A transformer coil needs a former that stays in it and insulates it from the core leg. The leg is 44.4 x 68 mm in section, and the free length between the yokes is 66.6 mm. A 0.3 mm liner lies over each end of the coil, and the yokes must still close freely. After assembly a 0.6 mm wedge is driven in at each 44.4 mm wide face of the leg to take up the play.

The first winding goes straight onto the outside: 1.29 mm enamelled wire at 220 V, laid under tension. Its enamel should stretch less than 25% at the corners. The coil is class 130, is dipped and baked, and must hold 2.5 kV to the core for one minute. We make 5,000 a year and have no money for a mould.

With no mould to pay for, I wind the tube from plies of aramid paper on a rectangular mandrel. Aramid stands class 130 and the varnish bake. The process gives an even wall and wants rounded corners.

The bore is 45.3 x 69 mm. That leaves 0.45 mm on each side of the leg and 0.5 mm at the two wedged faces, so a 0.6 mm wedge goes in tight and the wall gives a little. The wall is 1.2 mm, which puts about 2.1 kV/mm across it in the 2.5 kV test.

Inside corners are 0.8 mm in radius, so the outside ones are 2 mm. Wire of 1.29 mm bent round them stretches 0.645 / 2.645 = 24%. The tube is 65 mm long. With both liners that makes 65.6 mm, and 0.5 mm stays free at each yoke. It has no flanges, so the winding must keep its own distance from the ends.

The model, in build123d:

```python
"""Winding tube."""

from math import sqrt
from typing import NamedTuple
from build123d import *

TONGUE = 44.4
WINDOW_H = 1.5 * TONGUE
STACK = 68  # gauged under pressure, to half a sheet
WINDOW_PLAY = 0.5  # at each end, so that the E and I stacks close on each other
LINER_T = 0.3
WRAP_H = WINDOW_H - 2 * WINDOW_PLAY
COIL_H = WRAP_H - 2 * LINER_T
TUBE_PLAY, WEDGE_GAP = 0.45, 0.5  # a flangeless tube with the EI bobbin's bore: 0.9 over the tongue, 1 over the stack
TUBE_R, TUBE_T = 0.8, 1.2
LAYER_PAPER, WIRE_ENAMEL = 0.13, 0.08  # a paper between two layers, and what enamel adds to a wire's diameter
BULGE = 1.05  # layers don't lie dead flat on the coil's sides
SLEEVE_WALL = 0.4  # glass sleeving on all four winding ends
CORNER_X = STACK / 2 + WEDGE_GAP - TUBE_R
CORNER_Y = TONGUE / 2 + TUBE_PLAY - TUBE_R


class Turn(NamedTuple):
    """One face of the coil in plan: its radius round the tube's corners, and how far it bows out at both noses."""
    r: float
    bow: float

    def grown(self, by, bow=0):
        return Turn(self.r + by, self.bow + bow)

    @property
    def nose_r(self):
        return self.r + (CORNER_Y**2 + self.bow**2) / (2 * self.bow)

    def x(self, y=0):
        sag = self.nose_r - sqrt(self.nose_r**2 - y**2) if self.bow else 0
        return CORNER_X + self.r + self.bow - sag


class Winding(NamedTuple):
    inner: Turn
    bow: float
    layers: int
    turns: int
    wire: float
    bend: float  # radius of its ends' middle line: over two diameters, so that the enamel stretches less than a quarter
    volts: float
    amps: float

    @property
    def build(self):
        return BULGE * (self.layers * (self.wire + WIRE_ENAMEL) + (self.layers - 1) * LAYER_PAPER)

    @property
    def sleeve_bore(self):
        return round(self.wire + WIRE_ENAMEL, 1)

    @property
    def sleeve_d(self):
        return self.sleeve_bore + 2 * SLEEVE_WALL

    def at(self, layer):
        """The face that lies over so many layers."""
        return self.inner.grown(self.build * layer / self.layers, self.bow * layer / self.layers)

    @property
    def outer(self):
        return self.at(self.layers)


BORE = Turn(TUBE_R, 0)
PRIMARY = Winding(BORE.grown(TUBE_T), bow=1, layers=5, turns=205, wire=1.29, bend=3, volts=220, amps=4.4)  # 16 AWG


def plan(turn):
    """All that lies inside a turn."""
    side = CORNER_Y + turn.r
    with BuildSketch(mode=Mode.PRIVATE) as inside:
        if turn.bow:
            knee_y = CORNER_Y * turn.nose_r / (turn.nose_r - turn.r)
            knee_x = turn.x(knee_y)
            with BuildLine():
                Line((0, side), (CORNER_X, side))
                RadiusArc((CORNER_X, side), (knee_x, knee_y), turn.r)
                RadiusArc((knee_x, knee_y), (knee_x, -knee_y), turn.nose_r)
                RadiusArc((knee_x, -knee_y), (CORNER_X, -side), turn.r)
                Line((CORNER_X, -side), (0, -side))
                mirror(about=Plane.YZ)
            make_face()
        else:
            RectangleRounded(2 * turn.x(), 2 * side, turn.r)
    return inside.sketch


def band(inner, outer):
    return plan(outer) - plan(inner)


inner = BORE
outer = PRIMARY.inner
height = COIL_H

with BuildPart(mode=Mode.PRIVATE) as ring:
    with BuildSketch():
        add(band(inner, outer))
    extrude(amount=height / 2, both=True)

result = ring.part
```
